- Stands across the tail of a racing quadcopter between deck and top plate, 21 mm apart. It carries the top plate, the battery plug and the video aerial's socket.
- Datum: middle of the wall's foot on the deck; x across, y up, in mm.
- M3 screws come up through the 2 mm deck and down through the 2 mm top plate, all at x = ±11. Deck and top plate are at least 29 mm wide here.
- The plug is 15.6 wide and 8.2 high and lies on the deck at x = 0. A rubber strip on top of it, 13 wide, must be squeezed to 1.15 mm; it pushes up with about 160 N.
- The aerial socket has a 6.35 mm thread, 13 long, and a 2 mm panel nut. At least 6 mm of thread must stand free beyond the nut.
- Pilots plug and unplug at every flight. 1,000 a year.

Four threads in the edges and a steady push from the rubber call for metal. I mill the wall from 7075 aluminium as a flat profile, then tap its edges.

Thickness is a compromise. 4.5 mm leaves 0.75 mm on each side of an M3 thread, and 13 - 4.5 - 2 = 6.5 mm of socket thread for the aerial. A thicker wall would soon use that up.

The opening is 15.9 mm wide, 0.15 mm of play a side, and 9.35 mm high: plug plus squeezed rubber. The 6.5 mm aerial hole sits at y = 16, with a 3.4 mm strip below it. If that strip alone took the rubber's push, it would bend under 80 x (7.95 - 3.25) = 376 N mm, or 43 MPa, far below what 7075 bears.

The wall is 28 mm wide, so 1.5 mm stays outside each thread. The threads are 7.5 mm deep for 6 mm of screw.

CAD program (OpenSCAD, mm):

```openscad
// Tail wall. Stands across the tail: x across, y up, z through its thickness.

$fn = 96;
eps = 0.01;

BAY_H = 21;
TAIL_BOLT = [11, 57.75];
TAIL_W = 28;
TAIL_T = 4.5;
AERIAL_HOLE = 6.5;
AERIAL_Z = 16;
TAIL_TAP = 7.5;
PLUG_PLAY = 0.15;
LINER_SET = 1.15;
XT60_W = 15.6;
XT60_H = 8.2;

// takes an XT60 plug, which the wall's two screws clamp to the deck
notch = XT60_W / 2 + PLUG_PLAY;
roof = XT60_H + LINER_SET;

module round_outer(r) {
    offset(r = r) offset(delta = -r) children();
}

module round_inner(r) {
    offset(r = -r) offset(delta = r) children();
}

module outline() {
    round_outer(0.4)
        round_inner(1.1)
            difference() {
                translate([-TAIL_W / 2, 0])
                    square([TAIL_W, BAY_H]);
                translate([-notch, -eps])
                    square([2 * notch, roof + eps]);
            }
}

difference() {
    linear_extrude(height = TAIL_T, center = true)
        difference() {
            outline();
            translate([0, AERIAL_Z])
                circle(d = AERIAL_HOLE);  // takes an SMA bulkhead socket
        }
    for (end = [[0, -90], [BAY_H, 90]], side = [-1, 1])
        translate([side * TAIL_BOLT[0], end[0], 0])
            rotate([end[1], 0, 0])
                translate([0, 0, -eps])
                    cylinder(h = TAIL_TAP + eps, r = 1.5);  // M3
}
```
